- Turning output flange of a sealed strain wave gear unit; 3,000 a year.
- Datum: the face the host's link bears on, z = 0, plus towards the shaft's tip.
- Link: centres on 45 mm h7; twelve M3 through-bolts, evenly spaced on a 74 mm circle.
- Behind: an 80 mm flange, 3 mm thick, of the flexing gear, front face at z = -4. Then an 80 mm bearing ring from z = -7, with four M3 threads on the same circle, midway between bolts. Both need centring.
- The flexing gear's sleeve, 41.7 mm bore, runs back from z = -7. A 67 x 1 O-ring seals against its flange.
- Input shaft 25 mm: ball bearing 37 mm outside, z = -1 to -8, on a 0.5 mm shim; shaft seal 37 x 5. The shaft must be free beyond z = 5.5.
- The shaft enters from the rear. Its bearing must be guided 6.5 mm before home.
- Loads: 91 N m torque, 328 N m tilting. Indoors, up to 40 K warmer than at assembly.

The cover has to centre several things on one axis, so it is turned from C45, with bearing seat and rear pilot bored in one holding. Steel keeps the 37 mm seat's fit on its bearing as it warms; aluminium would open it by about 0.016 mm over 40 K. Thin chrome guards the outside.

A skirt of 80 mm bore runs 5.5 mm back from the z = -4 seat. It takes the 3 mm flange and 2.5 mm of the bearing ring, so one bore centres both. The hub reaches equally far, to z = -9.5. With the shaft 6.5 mm short of home, the bearing's front is at -7.5, already 2 mm inside. At 41 mm outside, the hub clears the unbent sleeve by 0.35 all round.

A 1 mm web parts the seal from the shim. The O-ring groove lies inside the bolt circle. Four screw heads sink into 2.3 mm counterbores, so the link lies flat, with 1.7 mm of steel left beneath them.

The model, in FreeCAD:

```python
"""Front cover. Output flange. z = 0 is its face; the skirt centres flexspline and outer ring."""

import math
import FreeCAD as App
import Part
from FreeCAD import Vector

FLANGE_D, FLANGE_T = 84, 9.5
BODY_D = 80
BOSS_D = 45  # centring boss h7
FRONT_BOSS = 5.5
EDGE, LEAD = 0.3, 0.5  # broken edges and lead-in chamfers
CORNER = 0.4  # radius at shoulders
PLAY = 0.02  # of pilots, h7 in H7, off the shaft
BOLT_D = 3.5  # clearance for M3
FLANGE_PCD, FLANGE_BOLTS = 74, 12
SCREWS, SCREW_ANGLE = 4, 45
SINK_D = 6.5
FRONT_SINK = 2.3
COVER_T = 4
HUB_D = 41  # as high as the skirt, so that it guides the front bearing before the cam meets the flexspline
BEARING_D = 37
WEB_BORE = 33
WEB_T = 1  # between seal and shim
SEAL_D, SEAL_W = 37, 5  # rotary shaft seal 25 x 37 x 5, in an H8 seat
FRONT_ORING = 67
GROOVE_W, GROOVE_DEPTH = 1.5, 0.75
FRONT_GROOVE_D = FRONT_ORING + 0.8
FLEX_AT = -COVER_T
FRONT_SHIM_SEAT = FRONT_BOSS - SEAL_W - WEB_T
FLANGE_BOLT_ANGLES = [360 * k / FLANGE_BOLTS for k in range(FLANGE_BOLTS)]
FRONT_SCREW_ANGLES = [SCREW_ANGLE + 360 * k / SCREWS for k in range(SCREWS)]


def polar(radius, angle):
    return radius * math.cos(math.radians(angle)), radius * math.sin(math.radians(angle))


def on_circle(diameter, angles, z=0):
    return [Vector(*polar(diameter / 2, a), z) for a in angles]


def half_section(corners):
    """A turned outline in XZ. A corner is (diameter, z), or (diameter, z, size): a chamfer, or a radius if negative."""
    points = [Vector(c[0] / 2, 0, c[1]) for c in corners]
    sizes = [c[2] if len(c) == 3 else 0 for c in corners]
    edges = []
    for i, (point, size) in enumerate(zip(points, sizes)):
        following = (i + 1) % len(points)
        back = (points[i - 1] - point).normalize()
        ahead = (points[following] - point).normalize()
        start, end = point + back * abs(size), point + ahead * abs(size)
        if size > 0:
            edges.append(Part.LineSegment(start, end).toShape())
        elif size < 0:
            # all corners are square
            middle = point + (back + ahead) * (-size * (1 - math.sqrt(0.5)))
            edges.append(Part.Arc(start, middle, end).toShape())
        next_start = points[following] - ahead * abs(sizes[following])
        edges.append(Part.LineSegment(end, next_start).toShape())
    return Part.Face(Part.Wire(edges))


def oring_groove(diameter, floor):
    """The section of a face groove for a 1 mm cord, squeezed by a quarter."""
    inner, outer, top = diameter - GROOVE_W, diameter + GROOVE_W, floor + GROOVE_DEPTH
    return half_section([(inner, floor), (outer, floor), (outer, top), (inner, top)])


def turned(section):
    return section.revolve(Vector(0, 0, 0), Vector(0, 0, 1), 360)


seal_floor = FRONT_BOSS - SEAL_W
cover = turned(half_section([
    (SEAL_D, FRONT_BOSS, EDGE), (BOSS_D - PLAY, FRONT_BOSS, EDGE), (BOSS_D - PLAY, 0, -CORNER),
    (FLANGE_D - PLAY, 0, EDGE), (FLANGE_D - PLAY, -FLANGE_T, EDGE),
    (BODY_D, -FLANGE_T, LEAD), (BODY_D, FLEX_AT), (HUB_D, FLEX_AT), (HUB_D, -FLANGE_T, EDGE),
    (BEARING_D, -FLANGE_T, LEAD), (BEARING_D, FRONT_SHIM_SEAT), (WEB_BORE, FRONT_SHIM_SEAT),
    (WEB_BORE, seal_floor), (SEAL_D, seal_floor)]))
cover = cover.cut(turned(oring_groove(FRONT_GROOVE_D, FLEX_AT)))
for p in on_circle(FLANGE_PCD, FLANGE_BOLT_ANGLES + FRONT_SCREW_ANGLES, -FLANGE_T):
    cover = cover.cut(Part.makeCylinder(BOLT_D / 2, 2 * FLANGE_T, p))
for p in on_circle(FLANGE_PCD, FRONT_SCREW_ANGLES, -FRONT_SINK):
    cover = cover.cut(Part.makeCylinder(SINK_D / 2, FLANGE_T, p))

result = cover
Part.show(result)
```
